- Leads heat from a motor drive board to the aluminium cap over it, in the base joint of a robot arm.
- Heights are from the cap's rim, positive into the cap: the cap's inner floor is at 38 mm, and the board's face at -0.9.
- The floor is 4 mm thick. A recess up to 1.5 mm deep may be bored in it to suit.
- Three heat sources sit on the board, one post over each. The closest two are 18.8 mm apart.
- Between board and post goes a soft insulating pad of 8 W/m K, 16 mm across and 3 mm thick, squeezed to 2.7. The two transistors of each source dent it 0.9 mm deep over a strip 6 mm wide, which leaves 2.1 mm of pad above them.
- The board gives off about 10 W in all, and the path should cost little more than 10 K.
- The post is bonded in the cap. Three in each robot, 450 a year.

The pad's 16 mm sets the diameter: a thicker post would gain no contact, and two posts 18.8 mm apart must not touch. At 15.9 mm the post leaves 0.1 mm in a 16 mm recess for heat-conducting epoxy.

Its length closes the stack. The recess floor is at 39.5 mm and the squeezed pad's top at -0.9 + 2.7 = 1.8, so the post is 37.7 mm long.

In 6061 a post conducts with 0.0377 / (167 x 0.000199) = 1.1 K/W. At 3.3 W it warms by under 4 K. The pad takes its heat from the transistors, over a strip of 94 mm2: 0.0021 / (8 x 0.000094) = 2.8 K/W, or about 9 K. The path so costs some 13 K, 3 K over the 10: in 6061 the post misses the need. It must be turned from pure copper instead, to the same dimensions: 0.0377 / (390 x 0.000199) = 0.5 K/W, or under 2 K, which brings the path to about 11 K. In steel the post alone would cost some 12 K.

It is a plain pin turned from bar, faced at both ends so that pad and recess meet flat metal. Chamfers of 0.3 mm ease it into the recess.

The model, in build123d:

```python
"""Base heat post. z = 0 is its face on the pad, 1.8 above the cap's rim; +z runs into the cap."""

import math
from types import SimpleNamespace as Sizes
from build123d import *

CORE_6 = 4.4
CORE_2_5 = 2.7
GAP = 3
SOCKET_148 = Sizes(od=168, d=148, depth=17, m=6, count=12, screw=20, thread=12)
SOCKET_122 = Sizes(od=142, d=122, depth=15, m=5, count=8, screw=20, thread=12)
SOCKET_112 = Sizes(od=132, d=112, depth=15, m=5, count=8, screw=20, thread=12)
SOCKET_76 = Sizes(od=90, d=76, depth=12, m=4, count=8, screw=12, thread=6.5)
REAR_30 = Sizes(name="30", journal=30, bearing=42, shield=10, bore=23, tube=20, tube_stock=22, tube_bore=17, steady=27, hub=29, flats=27, end=26,
                brake=84, brake_t=20, brake_m=4, brake_screw=25, pcd=72, ring=44, ring_t=4, reader=(12, 22), reader_m=2.5, reader_screw=12,
                standoff=12, board=100, board_hole=24, notch=(44, -21, 7), pegs=(), core=CORE_6, lead=3.4,
                power=Sizes(inner=25.5, outer=33, pitch=7.2, plus=-1, plug=11, h=4.2), motor=Sizes(x=-36.5, pitch=6, plug=9.5, h=4), link=(13, -26),
                posts=((-18.5, 30), (-3, -19), (-17.5, -31)))
REAR_20 = Sizes(name="20", journal=25, bearing=37, shield=10, bore=17.5, tube=15, tube_stock=16, tube_bore=12, steady=21, hub=24, flats=22, end=21,
                brake=56, brake_t=14, brake_m=3, brake_screw=16, pcd=45, ring=30, ring_t=3, reader=(9, 16), reader_m=2, reader_screw=10,
                standoff=10, board=68, board_hole=14, notch=(27, -17, 5), pegs=((-18.3, 0),), core=CORE_2_5, lead=1.7,
                power=Sizes(inner=15, outer=23, pitch=5, plus=1, plug=6, h=2.6), motor=Sizes(x=-23, pitch=3, plug=8, h=2.4), link=(10.5, -23.5), posts=())
POST = Sizes(d=16, glue=0.1, recess=1.5, flat=84, pad=3, squeezed=2.7, dent=(6, 0.9))  # flat: of the cap's floor; dent: what the transistors press into the pad
STEADY_W = 4
BOARD_T = 1.6


def joint_size(**sizes):
    """One size of joint. z = 0 is the reducer's seat, +z its output, +x the branch; the depths follow from the parts' lengths."""
    j = Sizes(**sizes)
    j.shaft_z = -j.gear.depth - 0.5
    j.stack_z = j.shaft_z - j.shaft.t - j.shaft.m - 1 - j.motor.ends
    j.shield_z = j.stack_z - j.motor.stack - j.motor.ends - 2
    j.brake_z = j.shield_z - j.rear.shield
    j.ring_z = j.brake_z - j.rear.brake_t
    j.board_z = j.ring_z - j.rear.standoff
    j.lead_z = j.stack_z - j.motor.stack - j.motor.ends / 2
    j.tube_end = j.ring_z - 2 * j.rear.ring_t - 1.5
    j.skirt = j.gear.out - 1
    j.steady_end = j.shield_z + STEADY_W
    j.flange_h = GAP + j.into.depth - 1
    return j


LARGE = joint_size(
    name="40", neck=174, barrel=182, offset=10, axis=56, reach=104, rim=144, wall=9.5, ring=22, skirt_gap=2, cap_m=3, socket=SOCKET_148, into=SOCKET_148, rear=REAR_30,
    gear=Sizes(od=164, t=14, pcd=152, m=6, screw=25, body=140, depth=40, out=30, bore=46, shaft=55, face=118, out_pcd=100, out_count=12, out_m=8, web=10, moment=849, grams=(5236, 1540, 660)),
    motor=Sizes(od=115, stack=35, ends=6.5, inner=87, bore=72, rim=2.8, torque=6, amps=50, rpm=3200, grams=(849, 370, 514)),
    shaft=Sizes(flange=94, t=4, pcd=84, m=4, screw=10), sleeve=Sizes(od=123, flange=139, t=5, pcd=131, m=4, screw=12), brake=Sizes(name="30", torque=8))
MEDIUM = joint_size(
    name="32", neck=146, barrel=158, offset=8, axis=73, reach=88, rim=142, wall=9, ring=20, skirt_gap=2, cap_m=3, socket=SOCKET_112, into=SOCKET_122, rear=REAR_30,
    gear=Sizes(od=136, t=11, pcd=125.5, m=5, screw=20, body=115, depth=32.5, out=25, bore=36, shaft=44, face=97, out_pcd=78, out_count=12, out_m=6, web=8, moment=580, grams=(3060, 900, 400)),
    motor=Sizes(od=85, stack=30, ends=5.5, inner=63, bore=51, rim=2.2, torque=3.1, amps=36, rpm=4000, grams=(410, 170, 249)),
    shaft=Sizes(flange=72, t=4, pcd=62, m=4, screw=10), sleeve=Sizes(od=93, flange=112, t=5, pcd=103, m=4, screw=12), brake=Sizes(name="32", torque=3))
SMALL = joint_size(
    name="20", neck=96, barrel=96, offset=0, blend=3, axis=29, reach=60, rim=100, wall=7.5, ring=13, skirt_gap=1, cap_m=2.5, socket=SOCKET_76, into=SOCKET_76, rear=REAR_20,
    gear=Sizes(od=88, t=7, pcd=81, m=3, screw=12, body=74, depth=25.5, out=19, bore=21, shaft=26, face=62, out_pcd=46, out_count=8, out_m=4, web=6, moment=187, grams=(938, 276, 120)),
    motor=Sizes(od=54, stack=18, ends=3.5, inner=39, bore=30, rim=1.8, torque=0.8, amps=12.5, rpm=5600, grams=(145, 32, 68)),
    shaft=Sizes(flange=44, t=3, pcd=37, m=3, screw=8), sleeve=Sizes(od=60, flange=73, t=3.5, pcd=66.5, m=3, screw=8), brake=Sizes(name="20", torque=1))
BARREL = Sizes(barrel=150, offset=0, axis=0, blend=3, wall=9, rim=100, step=55, front=82, reach=92, cap_m=3, socket=SOCKET_122, nose=SOCKET_112)
CAPS = Sizes(base=(LARGE, 42, 4, 0), shoulder=(LARGE, 22, 4.5, 5), elbow=(MEDIUM, 20, 4, 3), barrel=(BARREL, 20, 2.5, 0), wrist=(SMALL, 15, 2.5, 2))
CAP_SLOPE = 5


def section(*points, edge=0.5):
    """Half section of a round piece from (diameter, z) points; square outside corners are chamfered by edge, or by a point's third size."""
    spots = [Vector(p[0] / 2, 0, p[1]) for p in points]
    turn = sum(a.cross(b).Y for a, b in zip(spots, spots[1:] + spots[:1]))
    outline = []
    for k, spot in enumerate(spots):
        back, ahead = spots[k - 1] - spot, spots[(k + 1) % len(spots)] - spot
        size = points[k][2] if len(points[k]) > 2 else min(edge, back.length / 3, ahead.length / 3)
        if size and spot.X and ahead.cross(back).Y * turn > 0 and abs(back.normalized().dot(ahead.normalized())) < 0.1:
            outline += [spot + back.normalized() * size, spot + ahead.normalized() * size]
        else:
            outline.append(spot)
    return Face(Wire.make_polygon(outline))


def ring(od, bore, z0, z1, edge=0):
    return section((bore, z0), (od, z0), (od, z1), (bore, z1), edge=edge)


def make_ring(od, bore, length, edge=0.3):
    """Dowels, bushes, bearing rings and other plain rounds, standing on z = 0."""
    with BuildPart() as part:
        revolve(ring(od, bore, 0, length, edge), Axis.Z)
    return part.part


def post_places(j):
    """Where a cap's heat posts stand: over the half bridges of the board under it."""
    return [] if j is BARREL else [Pos(x + j.offset, y) for x, y in j.rear.posts]


def cap_floor(j):
    """Diameter of the drilled middle of a cap's inside."""
    return 32 if j is SMALL else 50


def cap_flat(j):
    """Diameter to which that middle is flat."""
    return POST.flat if post_places(j) else cap_floor(j)


def cap_inside(d, height, wall, groove):
    """Height of a cap's inside at a diameter; it follows a grooved cap's slope."""
    return round(height - wall - math.tan(math.radians(CAP_SLOPE)) * d / 2 * bool(groove), 1)


def post_span(j, *cap):
    """From the floor of a post's recess to its face, which stands a squeezed pad above the board."""
    return cap_inside(cap_flat(j), *cap) + POST.recess, BOARD_T - j.board_z - j.rim + POST.squeezed


def make_heat_post(j, *cap):
    """Bonded into the cap with heat-conducting epoxy."""
    root, face = post_span(j, *cap)
    return make_ring(POST.d - POST.glue, 0, root - face)


result = make_heat_post(*CAPS.base)
```
